This part holds the tilt reducer inside a welding positioner's welded frame. The reducer's shaft carries a pinion whose far end runs in a bearing on the frame's side plate, so the two must line up.

Datum: the tilt axis, u rearward, v up.
- Reducer axis at u = 352.5, v = −235.6.
- Reducer face 131 mm across, with a 95 mm spigot and eight M8 threads on a 115 mm circle, the first 11.25° below horizontal toward the rear.
- Reaction: 289 N·m at full load, about 540 stalled, and some 1.6 kN sideways.
- Frame walls to join: the front one's inner face at u = 268, from v = −578 to −425; the rear one at u = 610, from v = −578 upward.
- A cradle swings past, sweeping 331 mm radius round the datum.
- Yearly need: 40.

Lining up with a bearing on another plate is the real demand, and welding will spoil any accuracy cut beforehand. I take 12 mm S235, laser cut, and weld it between the two walls. A boring bar centred in the far bearing's seat then faces a 136 mm spot 2.5 mm deep and finishes the 95 mm pilot in the same set-up. That leaves 9.5 mm under the reducer, square to its bore.

The eight 9 mm screw holes are drilled last. Stalled, each screw carries 540 / (0.0575 × 8) = 1.2 kN, which is little for an M8.

The corner toward the tilt axis is cut off along a line 350 mm from it, which clears the cradle by 19 mm and still leaves 6 mm beside the spot face. A 170 mm window opens the lower part.

The part in CadQuery (millimetres):

```python
"""Gearbox seat."""

import math
import cadquery as cq


def sin(angle):
    return math.sin(math.radians(angle))


def cos(angle):
    return math.cos(math.radians(angle))


def polar(radius, angle):
    return (radius * cos(angle), radius * sin(angle))


def bolt_circle(diameter, count, start=0, centre=(0, 0)):
    return [(centre[0] + diameter / 2 * cos(start + 360 * k / count), centre[1] + diameter / 2 * sin(start + 360 * k / count)) for k in range(count)]


CLEAR = {3: 3.4, 4: 4.5, 5: 5.5, 6: 6.6, 8: 9, 10: 11, 12: 13.5}
AXIS_Z = 1008


class RISER:
    h = 320


class PACKER:
    t = 10


class RAIL:  # a boxed beam: a tube inside, a channel outside
    h = 100


RAIL_Z = RISER.h + PACKER.t
BASE_TOP = RAIL_Z + RAIL.h


class BAND:
    t = 8


FRONT_U = 260
FOOT_V = BASE_TOP - AXIS_Z
BULKHEAD_U = 610
TILT_M = 4
SECTOR_Z = 192
TILT_PINION_Z = 19
TILT_SHIFT = 0.5
TILT_CENTRES = TILT_M * ((SECTOR_Z + TILT_PINION_Z) / 2 + TILT_SHIFT)
MESH = -18 * 360 / SECTOR_Z  # where the pinion stands
PINION_UV = polar(TILT_CENTRES, MESH)


class TILT_BOX:
    spigot = 95
    circle = 115
    screws = 8


class SEAT:  # the reducer's face is cut square to its bore in the welded frame
    t = 12
    spot = 136
    faced = 2.5
    top = -120
    reach = 350
    window = 170
    window_at = (470, -450)


SEAT_HOLES = bolt_circle(TILT_BOX.circle, TILT_BOX.screws, MESH + 22.5, PINION_UV)

front = FRONT_U + BAND.t
clear = ((SEAT.reach - SEAT.top * sin(MESH)) / cos(MESH), SEAT.top), (front, (SEAT.reach - front * cos(MESH)) / sin(MESH))  # the cradle swings past this edge
seat = (
    cq.Workplane("XY")
    .polyline([(front, FOOT_V), (BULKHEAD_U, FOOT_V), (BULKHEAD_U, SEAT.top), *clear])
    .close()
    .extrude(SEAT.t)
    .faces(">Z")
    .workplane(origin=(0, 0, SEAT.t))
    .pushPoints([PINION_UV])
    .cboreHole(TILT_BOX.spigot, SEAT.spot, SEAT.faced)
    .pushPoints(SEAT_HOLES)
    .hole(CLEAR[8])
    .pushPoints([SEAT.window_at])
    .hole(SEAT.window)
)

result = seat
```
